Design the foot of a steel post that stands on a 6 mm steel shelf inside a scrubbing robot. The post is a 25 mm square tube that leans 4 degrees. It has to come off the shelf whenever the water tank beside it is lifted out, and go back to the same place. From the post's centre on the shelf, the shelf ends 19 mm ahead and the tank's wall begins 17 mm behind; sideways there is more room. Loads from the robot's handle reach the foot as 150 N of lift and a fore-and-aft moment of 45 N m. The place is damp. One per robot, 2,000 a year.

The post must be removable, so it is welded to a plate that is screwed down. Tank and shelf edge leave 36 mm fore and aft; the foot takes 32 mm. Its screws therefore go to the sides, where there is room.

Two 6.6 mm holes for M6 lie 24 mm from the centre. A 10 mm screw head then stands 6.5 mm off the tube, enough for the weld and a key. With 10 mm of plate beyond each hole's centre, the foot is 68 mm wide.

The moment acts over 16 mm, from screws to edge: 45,000 / 16 + 150 = 2,960 N, or 1,480 N a screw. At the tube's face, 11.5 mm from the screws, the 6 mm plate sees 1,480 × 11.5 / 192 = 89 MPa, against 235 MPa for S235. The shape is flat, so it is laser-cut complete, holes included, and coated after welding.

The model, in CadQuery:

```python
"""Front foot."""

import cadquery as cq

SIDES = (-1, 1)
CLEARANCE = {3: 3.4, 4: 4.5, 5: 5.5, 6: 6.6, 8: 9}
PLATE = 6
FOOT_LENGTH, FOOT_SCREW, FOOT_EDGE = 32, 11.5, 10  # the posts are bolted down, so that they lift off the tanks
FRONT_POST = (-243, -207, 25)


def foot_screws(xs):
    return [s * (xs[2] / 2 + FOOT_SCREW) for s in SIDES]


xs = FRONT_POST

foot = (
    cq.Workplane("XY")
    .box(FOOT_LENGTH, 2 * (foot_screws(xs)[1] + FOOT_EDGE), PLATE, centered=(True, True, False))
    .edges("|Z")
    .fillet(5)
    .faces(">Z")
    .workplane(origin=(0, 0, PLATE))
    .pushPoints([(0, y) for y in foot_screws(xs)])
    .hole(CLEARANCE[6])
)

result = foot
```
